Wet or gloved fingers open and close a drain valve with this part, seven full turns each way. Shutting takes about 0.7 N m; design for 1 N m.

It sits on the end of an M10 steel spindle, which may be knurled where you need it. Take the spindle's end as datum. With the valve shut, the top of the fixed valve cap is 22 mm below it, and the two must not touch. Stay within 70 mm across and 10 mm beyond the datum, or there is no room for fingers under the frame.

The grip must never slip on the spindle. It is splashed with water and ethanol, and the valve can reach 80 °C. Volume is 500 a year.

For 1 N m by fingertip I choose 46 mm across: the force at the edge is 1 / 0.023 = 43 N, shared between thumb and fingers. Twenty-four flutes give wet gloves something to hold.

The material is phenolic, which stays stiff at 80 °C and conducts little heat. It is compression moulded directly round the knurled spindle, so there is no screw or pin to work loose. The hub holds 16 mm of spindle, and 5 mm of material closes the top over its end.

The grip is 16 mm high. The hub reaches 5 mm further down and stops 6 mm above the valve cap when shut. From below, a ring-shaped hollow 11 mm deep leaves walls of roughly 4 to 5 mm, a little over 3 mm at the flutes, so the piece cures evenly. The outside and the flutes have 1° of draft.

The part in FreeCAD (millimetres):

```python
"""Knob. z = 0 is the underside of the grip, and z points away from the valve; the spindle's end, the brief's datum, is at z = 11.
KNOB_Z and SPINDLE_END are heights in the valve, of which only the difference counts here."""

from math import radians, tan

import FreeCAD as App
import Part
from FreeCAD import Vector

DRAFT = 1
KNOB_D = 46
KNOB_H = 16
KNOB_Z = 156
KNOB_HUB = 5
THREAD_D = 10
SPINDLE_END = 167
Z = Vector(0, 0, 1)


def fluted(d, height, flutes, flute_r):
    """A moulded grip whose flutes follow its draft."""
    lean = height * tan(radians(DRAFT))
    top_r = d / 2 - lean
    grip = Part.makeCone(d / 2, top_r, height - 0.8)
    grip = grip.fuse(Part.makeCone(top_r, top_r - 0.8, 0.8, Vector(0, 0, height - 0.8)))
    flute = Part.makeCone(flute_r, flute_r + 1.2 * lean, height, Vector(d / 2, 0, 0))
    grip = grip.cut([flute.rotated(Vector(), Z, i * 360 / flutes) for i in range(flutes)])
    return grip.rotated(Vector(), Z, 180 / flutes)


hollow_h = KNOB_H - 5
hollow = Part.makeCone(18.5, 18, hollow_h).cut(Part.makeCone(9, 9.5, hollow_h))
hollow = hollow.makeFillet(2, [e for e in hollow.Edges if e.CenterOfMass.z > hollow_h - 0.01])

part = fluted(KNOB_D, KNOB_H, 24, 1.2)
part = part.fuse(Part.makeCone(8.8, 9, KNOB_HUB, Vector(0, 0, -KNOB_HUB)))
part = part.cut(hollow)
part = part.cut(Part.makeCylinder(THREAD_D / 2, SPINDLE_END - KNOB_Z + KNOB_HUB, Vector(0, 0, -KNOB_HUB)))

result = part.removeSplitter()
Part.show(result)
```
